An 11 kg oven door turns on this pin at its lower corner, with about 60 N of sideways load; a nylon washer, not the pin, takes the weight. Measured downward from the inner face of the door's bottom sheet, an M8 weld nut 12 mm long lies above, then come the 1.2 mm sheet and the 2 mm washer, both with 10.5 mm holes, and a fixed hinge plate from 3.2 to 7.2 mm with a reamed 10 mm bore; an M8 dome nut, 16 mm high and threaded 9.6 mm deep, finishes the lower end above a bench 31.7 mm down. The pin goes in from below once the door is in place, must not unscrew as the door swings, and is needed 1,000 times a year.

Since it goes in last and from below, the pin screws up into the door's nut. It is 33 mm long and the plate is only 24.5 mm above the bench, 8.5 mm too little to get it in, so I have the oven pulled forward until its hinge corner hangs over the bench's edge, and the pin and its dome nut are fitted there. The front feet begin 62 mm behind the pin, so all four stay on the bench. I turn it from stainless 303, which cuts freely and needs no plating where it rubs.

The bearing length is 9.85 mm across, 0.15 mm under the plate's bore. Its upper shoulder stops on the weld nut. Counting no help from that shoulder, the 6.2 mm thread relief sees 60 N × 7.2 mm, about 18 MPa.

There is no head or flat to turn it by. Instead the dome nut tightens against a second shoulder at 12 mm and then drives the pin home. The lower thread ends at 21 mm, 0.6 mm short of the nut's depth, so the nut seats on the shoulder and not on the thread's end. Its tip stays 3.7 mm above the bench. Thread locker keeps the swinging door from loosening the pin.

The model, in OpenSCAD:

```openscad
// Lower hinge pin, drawn upside down: z runs downward from the inner face of the door's bottom sheet.

$fn = 96;

// [diameter, z]
PIN_SHANK = [[6.4, -12], [8, -11.2], [8, -2], [6.2, -2], [6.2, 0], [9.85, 0]];  // the hinge pins go in with thread locker
LOWER_NECK = 12;
LOWER_PIN = [each PIN_SHANK, [9.85, LOWER_NECK], [6.2, LOWER_NECK], [6.2, 14], [8, 14], [8, 20.2], [6.4, 21]];

module pin(outline) {
    rotate_extrude()
        polygon([
            [0, outline[0][1]],
            for (p = outline) [p[0] / 2, p[1]],
            [0, outline[len(outline) - 1][1]]
        ]);
}

pin(LOWER_PIN);
```
